Inside a foam-hulled drone, this part carries the control electronics and ties them to the belly.

Datum: the control board's centre, on the foam floor; x forward, y left, z up, in mm.

- Bay: x -61 to +49, y ±37.
- Four M3 rubber mounts with 6 mm studs, at x ±15.25, y ±15.25, seated at z +7. They carry a stack of about 75 g.
- Two M3 hatch posts at x -17, y ±31.5, also seated at z +7.
- An airspeed sensor, 18 x 24 mm, taped down at x +33.
- Belly screws, 2.2 mm thread-forming, come from below at x +9 and -52, y ±22.5, each through a 1.5 mm plate under the foam. The foam there is 10 mm thick, with 5.2 mm holes.
- Two more such screws at x +32, y ±19.5, through a plate whose top is at z -9.
- Cooling air rises from two belly slots, x -36 to -7, at y ±17. They open into a hollow in the foam floor, 5 mm deep, x -42 to -1, y ±23.
- Load 3 g in any direction; 0 to 40 °C.
- 2,000 a year.

At 3 g the stack weighs only 2.2 N, so position and flatness matter more than strength. I mould the tray in PC-ABS, which warps little and takes thread-forming screws, as a 1.5 mm plate of 104 x 54 mm. A cross arm reaches out to the two hatch posts.

Six 8 mm bosses rise to z +7 and take M3 threaded inserts. Their holes run through the full 7 mm, so the 6 mm studs have room.

Six 4.9 mm bosses point down. Four pass through the foam and end at its outer side, 10 mm below. Screws can then pull a plate against the boss, and the foam is held without being crushed. The other two are 9 mm long and stand on the plate in front. All have 1.8 mm pilot holes.

One 38 mm wide opening lies over the aft half of the air slots. A second, under the board, lets air reach its underside. Bosses are drafted 0.7 degrees.

CAD program (CadQuery, mm):

```python
"""Tray. Lies on the foam and carries the flight controller, the airspeed sensor and the hatch's posts; four of its lower bosses pass through the belly.

The brief's datum is at x = 323, y = 0, z = -31 here; the axes point the same way.
"""

import cadquery as cq

DRAFT = 0.7
PLAY = 0.15
PILOT_D = 1.8
BOSS_D = 4.6
INSERT_D = 4
SLOT_X = 301.5
TRAY_SCREW_DX = 30.5
TRAY_SCREW_Y = 22.5
CORNER_Z = -41
FRAME_SCREW = (355, 19.5)
TRAY_Z = -31
TRAY_WALL = 1.5
POST_X = 306
POST_Y = 31.5
FRAME_Z = -42
FRAME_T = 2
TRAY = (264, 368, 27)
TRAY_BOSS_D = 8
TRAY_BOSS_Z = -24
BOARD_HOLES = 30.5
FC_X = 323


def level(z):
    """A workplane at a height, drawn in x and y."""
    return cq.Workplane("XY", origin=(0, 0, z))


def area(x0, x1, y0, y1, radius):
    """A rounded rectangle between its edges, as thick as the tray's wall."""
    return (
        level(TRAY_Z)
        .center((x0 + x1) / 2, (y0 + y1) / 2)
        .rect(x1 - x0, y1 - y0)
        .extrude(TRAY_WALL)
        .edges("|Z")
        .fillet(radius)
    )


def both_sides(x, y):
    return [(x, y), (x, -y)]


def tray_screws():
    return [(SLOT_X + way * TRAY_SCREW_DX, side * TRAY_SCREW_Y) for way, side in ((1, 1), (-1, 1), (-1, -1), (1, -1))]


def board_holes(x=0.0):
    return [(x + way * BOARD_HOLES / 2, side * BOARD_HOLES / 2) for way in (1, -1) for side in (1, -1)]


def insert_places():
    return [*board_holes(FC_X), *both_sides(POST_X, POST_Y)]


x0, x1, half = TRAY
tray = (
    area(x0, x1, -half, half, 4)
    .union(area(POST_X - 6, POST_X + 6, -POST_Y - 4.5, POST_Y + 4.5, 3))
    .cut(area(SLOT_X - 24, SLOT_X, -19, 19, 3))  # air from the long slots
    .cut(area(FC_X - 9, FC_X + 9, -17, 17, 3))
)

insert_bosses = (
    level(TRAY_Z + TRAY_WALL)
    .pushPoints(insert_places())
    .circle(TRAY_BOSS_D / 2)
    .extrude(TRAY_BOSS_Z - TRAY_Z - TRAY_WALL, taper=DRAFT)
)
insert_holes = (
    level(TRAY_BOSS_Z)
    .pushPoints(insert_places())
    .circle(INSERT_D / 2 + 0.01)
    .extrude(TRAY_Z - TRAY_BOSS_Z, taper=0.55)
)
tray = tray.union(insert_bosses).cut(insert_holes)

for places, foot in ((tray_screws(), CORNER_Z), (both_sides(*FRAME_SCREW), FRAME_Z + FRAME_T)):
    bosses = (
        level(TRAY_Z)
        .pushPoints(places)
        .circle(BOSS_D / 2 + PLAY)
        .extrude(foot - TRAY_Z, taper=DRAFT)
    )
    pilots = (
        level(foot)
        .pushPoints(places)
        .circle(PILOT_D / 2)
        .extrude(TRAY_Z + 0.4 - foot, taper=0.55)
    )
    tray = tray.union(bosses).cut(pilots)

result = tray
```
